Each leg of a washing drone is a 16 mm tube that must come off from outside without opening the hull. This part holds the leg's upright top end and passes its load to the frame.

Heights are measured down from the upper deck's underside:
- The upper deck takes two M4 screws from above, 14 mm either side of the axis, square to the leg's plane.
- The lower deck lies at 60 to 63 mm, with a 20.2 mm hole.
- The plastic belly has a 20.3 mm hole, whose lowest edge is about 83 mm down. It may carry no load.
- The leg's top end is 46 mm down. It has a 5.1 mm cross hole at 96 mm, square to the leg's plane.
- Worst landing: 240 N upward at the foot, 255 mm out from the axis.
- No water may pass inside. 600 a year.

The landing puts 240 N × 255 mm = 61 N m into the socket. I let the two decks take it as a couple: over about 61 mm that is some 1,000 N at each, and the belly, joined only by sealant, gets hardly any.

That makes a turned 6061 tube, 104 mm long and 20 mm outside, with a 36 mm flange, 5 mm thick, tapped for the upper deck's screws. The lower end is bored 16.2 mm for 58 mm, so the leg is held over more than three diameters. At the lower deck the wall sees about 45 N m over 447 mm³, or 100 MPa, well below the 276 MPa yield.

The leg's cross bolt sits 8 mm above the mouth, below the belly, where a spanner reaches it.

The top is bored out too, 16 mm across and 41 mm deep, to save weight. Between the bores I leave a 5 mm web, which keeps water that climbs the leg out of the hull.

The part in build123d (millimetres):

```python
"""Leg socket. Screwed under the upper deck and bonded in the lower, so that the two take the leg's moment as a couple. The leg's bolt is outside the hull. z = 0 is the socket's mouth, and the upper deck's underside is at z = 104."""

from build123d import *

BELLY_Z = 180  # height of the belly's lowest point above the ground
FRAME_Z = BELLY_Z + 60
EDGE = 0.5  # lead-in chamfer
SADDLE_H = 60
TRAY_Z = FRAME_Z + SADDLE_H / 2
LEG_SOCKET_D, LEG_SOCKET_Z, LEG_SEAT, LEG_FLANGE, LEG_SCREW_R, LEG_BOLT_AT = 20, BELLY_Z - 14, (16.2, 58), (36, 5), 14, 8
TOP = (Align.CENTER, Align.CENTER, Align.MAX)
ALONG_Y = Rot(-90, 0, 0)


def round_about(radius, angles):
    return Locations(*[Rot(0, 0, angle) * Pos(radius, 0, 0) for angle in angles])


def turned(outside, inside=()):
    inside = inside or [(0, outside[0][1]), (0, outside[-1][1])]
    with BuildPart() as part:
        with BuildSketch(Plane.XZ):
            Polygon(*[(diameter / 2, z) for diameter, z in [*outside, *inside[::-1]]], align=None)
        revolve(axis=Axis.Z)
    return part.part


def band(diameter, low, high, edge=EDGE):
    """A cylinder with both ends chamfered; a negative edge makes a bore."""
    return [(diameter - 2 * edge, low), (diameter, low + abs(edge)), (diameter, high - abs(edge)), (diameter - 2 * edge, high)]


LEG_BOLT_HOLE = 5.1
LEG_SOCKET_L = TRAY_Z - LEG_SOCKET_Z
LEG_SOCKET_OUTSIDE = [
    *band(LEG_SOCKET_D, 0, LEG_SOCKET_L, 0.8)[:2], (LEG_SOCKET_D, LEG_SOCKET_L - LEG_FLANGE[1]), (LEG_FLANGE[0], LEG_SOCKET_L - LEG_FLANGE[1]), *band(LEG_FLANGE[0], 0, LEG_SOCKET_L)[2:],
]
LEG_SOCKET_INSIDE = [*band(LEG_SEAT[0], 0, LEG_SEAT[1], -EDGE)[:2], LEG_SEAT, (0, LEG_SEAT[1])]
LEG_POCKET = (16, 41)  # lightens the top, and leaves a web that keeps water out

with BuildPart() as socket:
    add(turned(LEG_SOCKET_OUTSIDE, LEG_SOCKET_INSIDE + [(0, LEG_SOCKET_L)]))
    with Locations((0, 0, LEG_SOCKET_L)):
        Cylinder(LEG_POCKET[0] / 2, LEG_POCKET[1], align=TOP, mode=Mode.SUBTRACT)
        with round_about(LEG_SCREW_R, (90, 270)):
            Cylinder(4 / 2, LEG_FLANGE[1], align=TOP, mode=Mode.SUBTRACT)
    with Locations(Pos(0, 0, LEG_BOLT_AT) * ALONG_Y):
        Cylinder(LEG_BOLT_HOLE / 2, LEG_FLANGE[0], mode=Mode.SUBTRACT)

result = socket.part
```
